- V-shaped lever at the elbow of a palletizing arm. It passes the level attitude from one parallelogram to the next.
- Datum: hub axis and the hub's inner face; X to the rear, Y up, Z outwards, mm.
- Hub, 82 wide: two taper bearings 60 × 95 × 23 between Z 11 and 69, seal 70 × 100 × 10 at the inner face, cap with twelve M6 on 120.
- Rear link pin: 580 out, 25° above level; flange seat at Z 57, link-side face at Z 14.
- Front link pin: 405 out, 35° above level to the front; flange seat at Z 47, link-side face at Z 4.
- Both pins: 50 bore, 100 flange, six M8 on 78.
- Cable bracket: two M8 50 apart, falling 10° to the rear, centred on X −232, Y 226, Z 80.
- Guard pad: two M6 22 apart at Z 64, on a face 70 from the rear pivot that looks to the rear and 68° down.
- Worst loads: 37 kN at the front pin, 23 kN at the rear, both nearly along their legs. They act in the links' mid-planes, at Z −30 in front and Z −20 at the rear.
- It hangs far out, so weight counts. Indoors, dusty; 400 a year.

Two long legs in one plane, with weight counting against them, suit a flat aluminium casting. A356 is sand-cast with its three pivots cored, then treated to T6 for the 37 kN load.

The legs are 62 mm deep across the plane. Pockets from both sides leave a 14 mm web between rims that are mostly about 13 mm thick, which puts the metal at the edges where bending in the plane needs it. The web is also open above the hub.

The front link's load acts 75 mm off the leg's middle plane, though, and 37 kN there bends the leg sideways with 2.8 kN m. Two rims of 13 mm would have a section modulus of about 18 cm³. With the direct load added, that would make about 165 MPa, which is the yield of sand-cast A356-T6. The front leg's lower rim is therefore thickened inwards, to 30 mm at the pin and 51 mm at the hub. It runs straight to the hub, while the upper rim passes above it. Together the two rims have about 34 cm³ where they are weakest, which brings the stress down to about 90 MPa. At the hub the lower rim could bear this bending and the direct load by itself, at just under 100 MPa. The thicker rim adds 0.8 kg.

Round bosses of 128 to 146 mm surround the pivots. Each link pin gets 43 mm of bore between its flange seat and the link-side face, so the leg supports the overhung pin close to its load.

The hub is bored from both faces, leaving a 12 mm rib between the bearing cups. They stand back to back on it, which spreads their support against tipping.

The cable bracket and guard pad get raised seats, and a further boss is tapped M12.

The part in CadQuery (millimetres):

```python
"""Crank. The hub's inner face, Z 0 in the brief, stands at Z 186 here; X and Y are the same."""

import math
import cadquery as cq

REAR_LEG, REAR_LEG_ANGLE = 580, 25  # short side of the first parallelogram
FRONT_LEG, FRONT_LEG_ANGLE = 405, 145  # short side of the second parallelogram


def polar(radius, angle, centre=(0, 0)):
    return centre[0] + radius * math.cos(math.radians(angle)), centre[1] + radius * math.sin(math.radians(angle))


REAR_PIVOT = polar(REAR_LEG, REAR_LEG_ANGLE)
FRONT_PIVOT = polar(FRONT_LEG, FRONT_LEG_ANGLE)
DRAFT = 1.5
STOCK = 3  # on machined faces of castings
PITCH = {6: 1, 8: 1.25, 10: 1.5, 12: 1.75}
DRILL_POINT = 140
LEAD_IN = 0.8


def circle_of(radius, count, first=0):
    return tuple(polar(radius, first + 360 * k / count) for k in range(count))


def corners_of(width, height):
    return tuple((x * width / 2, y * height / 2) for x, y in ((1, 1), (-1, 1), (-1, -1), (1, -1)))


def up(x, y, z, turn=0):
    return cq.Location((x, y, z), (0, 0, 1), turn)


def sideways(x, y, z, angle):
    """A face whose normal lies in the XY plane at that angle; its own Y is the piece's Z."""
    return up(x, y, z, angle + 90) * cq.Location((0, 0, 0), (1, 0, 0), 90)


# bolts are given as d, length, grip, spots
BEARING_OUTER, BEARING_WIDTH = 95, 23
ABUTMENT = 86  # the bore of what a cup stands on, which leaves the cage its room
SEAL_OUTER, SEAL_WIDTH = 100, 10
SEAL_SUNK = 0.5
CRANK_RIB, CRANK_EYE = 12, 82
CRANK_CAP = 138
CRANK_CAP_BOLTS = (6, 16, 4, circle_of(60, 12, 15))
LINK_SHAFT = 50
LINK_EYE, LINK_FLANGE, LINK_REACH = 62, 100, 46
LINK_PIN_BOLTS = (8, 25, 8, circle_of(39, 6))
BOW_PLANE = 166
ROD_PLANE = 156
CRANK_PLANE = 231
EYE = 110  # outside of a link's eye
PAD_PLATE_THICK = 3
PAD_BOLTS = (6, 12, PAD_PLATE_THICK, ((-11, 10), (11, 10)))
STAND_THICK = 6
STAND_BOLTS = (8, 20, STAND_THICK, ((-25, 0), (25, 0)))
CRANK_HALF, CRANK_WEB, CRANK_HUB_FACE = 31, 14, 186
CRANK_STAND = up(-232, 226, 266, -10)
CRANK_PAD = sideways(*polar(70, -68, REAR_PIVOT), 240, -68)


def belt(*rounds):
    """An outline drawn counterclockwise round circles (x, y, radius); a negative radius is a hollow curve."""
    lines = []
    for (x0, y0, r0), (x1, y1, r1) in zip(rounds, rounds[1:] + rounds[:1]):
        normal = math.degrees(math.atan2(y1 - y0, x1 - x0) - math.acos((r0 - r1) / math.hypot(x1 - x0, y1 - y0)))
        lines.append(cq.Edge.makeLine(cq.Vector(*polar(r0, normal, (x0, y0))), cq.Vector(*polar(r1, normal, (x1, y1)))))
    arcs = [cq.Edge.makeTangentArc(a.endPoint(), a.tangentAt(1), b.startPoint()) for a, b in zip(lines, lines[1:] + lines[:1])]
    return cq.Wire.assembleEdges([edge for pair in zip(lines, arcs) for edge in pair])


def disc(d, at=(0, 0)):
    return cq.Wire.makeCircle(d / 2, cq.Vector(*at), cq.Vector(0, 0, 1))


def oblong(width, height, radius):
    return belt(*[(x, y, radius) for x, y in corners_of(width - 2 * radius, height - 2 * radius)])


def slab(outline, z0, z1, edge=0, draft=DRAFT):
    """The outline drawn from z0 to z1 with draft, and its far edge rounded."""
    wire = outline.translate(cq.Vector(0, 0, z0))
    block = cq.Workplane("XY").newObject([wire]).toPending().extrude(z1 - z0, taper=draft)
    if edge:
        block = block.faces(">Z" if z1 > z0 else "<Z").edges().fillet(edge)
    return block


def twin(outline, parting, z0, z1, edge):
    """A slab drawn both ways from the parting."""
    return slab(outline, parting, z0, edge).union(slab(outline, parting, z1, edge))


def turned(profile):
    """A solid of revolution about Z from its corners (diameter, z)."""
    return cq.Workplane("XZ").polyline([(d / 2, z) for d, z in profile]).close().revolve(360, (0, 0, 0), (0, 1, 0))


def drill_tip(d, point=DRILL_POINT):
    return d / 2 / math.tan(math.radians(point / 2))


def threaded(place, d, depth, spots=((0, 0),)):
    """Threads of one size, each over its drilled hole."""
    core, deep = round(d - PITCH[d], 1), depth + 2 * PITCH[d]
    tool = turned([(0, 1), (d, 1), (d, -depth), (core, -depth), (core, -deep), (0, -deep - drill_tip(core))]).val()
    return cq.Workplane(cq.Plane(place)).pushPoints(spots).eachpoint(lambda at: tool.moved(at), True)


def tapped(place, bolts, depth=None):
    """The threads for a set of screws."""
    d, length, grip, spots = bolts
    return threaded(place, d, depth or math.ceil(length - grip + 2 * PITCH[d]), spots)


# heights of the link pivots' eyes, and of the seats where the flanges of their pins bear
REAR_PIVOT_AT = BOW_PLANE + LINK_EYE / 2
FRONT_PIVOT_AT = ROD_PLANE + LINK_EYE / 2
REAR_SEAT = REAR_PIVOT_AT + LINK_REACH
FRONT_SEAT = FRONT_PIVOT_AT + LINK_REACH
HUB_TOP = CRANK_HUB_FACE + CRANK_EYE

# the casting
low, high = CRANK_PLANE - CRANK_HALF, CRANK_PLANE + CRANK_HALF
outline = belt((0, 0, 68), (112, 10, -40), (475, -14, -200), (*REAR_PIVOT, 60), (60, 790, -610), (*FRONT_PIVOT, 60), (-134, -30, -60))
# the front leg's lower rim grows from 30 at the pin to 51 at the hub, since the upper rod's load bends the leg sideways
recess = belt((0, 0, -84), (92, 70, 9), (475, -14, -213), (440, 216, 14), (436, 240, 14), (60, 790, -624), (-244, 214, 16), (-271, 176, 14), (-79, 78, 10))
crank = twin(outline, CRANK_PLANE, low, high, 4)
for face, way in ((low, -1), (high, 1)):
    crank = crank.cut(slab(recess, face + way, CRANK_PLANE + way * CRANK_WEB / 2, 5, 3))

crank = (
    crank.union(twin(disc(146), CRANK_PLANE, CRANK_HUB_FACE - STOCK, HUB_TOP + STOCK, 2))
    .union(twin(disc(132, REAR_PIVOT), CRANK_PLANE, low - STOCK, high + 6, 3))
    .union(twin(disc(128, FRONT_PIVOT), CRANK_PLANE, FRONT_PIVOT_AT + 3 - STOCK, high + 2, 3))
    .union(slab(disc(40, (115, 129)), CRANK_PLANE, CRANK_PLANE + 14, 2, 3))
    .union(slab(oblong(78, 28, 13), -35, STOCK, 2).val().moved(CRANK_STAND))
    .union(slab(oblong(44, 44, 5), -11, 0, 1.5, 3).val().moved(CRANK_PAD * cq.Location((0, 4, 0))))
)

window = belt((0, 0, -88), (66, 88, 14), (40, 116, 18), (-40, 116, 18), (-62, 92, 14))
crank = crank.cut(slab(window, CRANK_PLANE - 12, CRANK_PLANE + 12, draft=0))
crank = crank.cut(slab(disc(ABUTMENT - 2 * STOCK), CRANK_HUB_FACE - 10, HUB_TOP + 10, draft=0))
for at, seat in ((REAR_PIVOT, REAR_SEAT), (FRONT_PIVOT, FRONT_SEAT)):
    crank = crank.cut(slab(disc(LINK_FLANGE + 2, at), 280, seat + STOCK, 2))
    crank = crank.cut(slab(disc(LINK_SHAFT - 2 * STOCK, at), 170, 280, draft=0))

# the hub's eye: seal and first cup from one side, second cup and rib from the cap's side
first = SEAL_WIDTH + 2 * SEAL_SUNK
last = first + 2 * BEARING_WIDTH + CRANK_RIB
seal_depth = SEAL_WIDTH + SEAL_SUNK
eye = turned([
    (0, 0),
    (SEAL_OUTER + 2 * LEAD_IN, 0),
    (SEAL_OUTER, LEAD_IN),
    (SEAL_OUTER, seal_depth),
    (BEARING_OUTER + 2 * LEAD_IN, seal_depth),
    (BEARING_OUTER, seal_depth + LEAD_IN),
    (BEARING_OUTER, first + BEARING_WIDTH),
    (ABUTMENT, first + BEARING_WIDTH),
    (ABUTMENT, last - BEARING_WIDTH),
    (BEARING_OUTER, last - BEARING_WIDTH),
    (BEARING_OUTER, CRANK_EYE - LEAD_IN),
    (BEARING_OUTER + 2 * LEAD_IN, CRANK_EYE),
    (0, CRANK_EYE),
])
crank = (
    crank.cut(slab(disc(CRANK_CAP + 20), CRANK_HUB_FACE, CRANK_HUB_FACE - 2 * STOCK, draft=0))
    .cut(slab(disc(CRANK_CAP + 20), HUB_TOP, HUB_TOP + 2 * STOCK, draft=0))
    .cut(eye.translate((0, 0, CRANK_HUB_FACE)))
    .cut(tapped(up(0, 0, HUB_TOP), CRANK_CAP_BOLTS))
)

# the seats of the link pins
depth = LINK_REACH - 2
pin_bore = turned([(0, 0), (LINK_SHAFT + 2 * LEAD_IN, 0), (LINK_SHAFT, -LEAD_IN), (LINK_SHAFT, -depth), (0, -depth)])
for at, pivot, seat, stock in ((REAR_PIVOT, REAR_PIVOT_AT, REAR_SEAT, 30), (FRONT_PIVOT, FRONT_PIVOT_AT, FRONT_SEAT, 34)):
    crank = (
        crank.cut(slab(disc(LINK_FLANGE + 6, at), seat, seat + stock, draft=0))
        .cut(slab(disc(EYE + 24, at), pivot + 3, pivot + 3 - 2 * STOCK, draft=0))
        .cut(pin_bore.translate((*at, seat)))
        .cut(tapped(up(*at, seat), LINK_PIN_BOLTS))
    )

# the stand, the threaded boss and the pad
crank = (
    crank.cut(slab(oblong(96, 44, 12), 0, 2 * STOCK, draft=0).val().moved(CRANK_STAND))
    .cut(tapped(CRANK_STAND, STAND_BOLTS))
    .cut(threaded(up(115, 129, CRANK_PLANE + 14), 12, 26))
    .cut(tapped(CRANK_PAD, PAD_BOLTS, 11))
)

result = crank
```
